Choose the indicator lamp for a small hand controller. It tells the pupil that the crane is hoisting.

- It is soldered to a 1.6 mm board through two 0.9 mm holes, 2.54 mm apart. The copper is on the back.
- The midpoint of those holes is the datum. The nearest switch body stands 3.2 mm to one side, so the lamp must keep within that radius.
- A cover plate lies on the board's front, with its outer face 2.5 mm above the board. The lamp shows through a window in it and should be visible from the plate's ends as well as from above.

The supply is 3 V, and a series resistor will limit the lamp to about 7 mA at 2 V. Pupils solder it by hand, in a dry classroom. One goes into each controller, 3,000 a year.

At 2 V and 7 mA a standard red LED fits without any special part, so I buy the 3 mm type, rated at 20 mA. Its rim is 3.8 mm across, or 1.9 mm in radius, which leaves 1.3 mm to the switch.

The lens is 5.2 mm high with a domed top. I stand it 1.5 mm off the board, so the dome ends 6.7 mm above the board and 4.2 mm above the cover plate. It can then be seen from the plate's ends.

The two legs are 0.5 mm square, or 0.7 mm across the corners, and drop easily into 0.9 mm holes. They are cut 4.7 mm below the rim. After the 1.5 mm stand-off and the 1.6 mm board, 1.6 mm is left behind to solder.

The model, in build123d:

```python
"""LED. The origin is midway between the legs at the rim's underside, 1.5 mm above the board's front; the lens points along +z."""

from build123d import *

PLAY = 0.1
SWITCH_PIN_L = 3.2
LED_D, LED_H, LED_RIM_D, LED_RIM_H, LED_LEG = 3, 5.2, 3.8, 1, 0.5
LED_PITCH = 2.54
LED_STAND = 1.5
LOW = (Align.CENTER, Align.CENTER, Align.MIN)
HIGH = (Align.CENTER, Align.CENTER, Align.MAX)

with BuildPart() as part:
    Cylinder(LED_D / 2, LED_H, align=LOW)
    fillet(part.faces().sort_by(Axis.Z)[-1].edges(), (LED_D - PLAY) / 2)
    Cylinder(LED_RIM_D / 2, LED_RIM_H, align=LOW)
    with GridLocations(LED_PITCH, 0, 2, 1):
        Box(LED_LEG, LED_LEG, LED_STAND + SWITCH_PIN_L, align=HIGH)

result = part.part
```
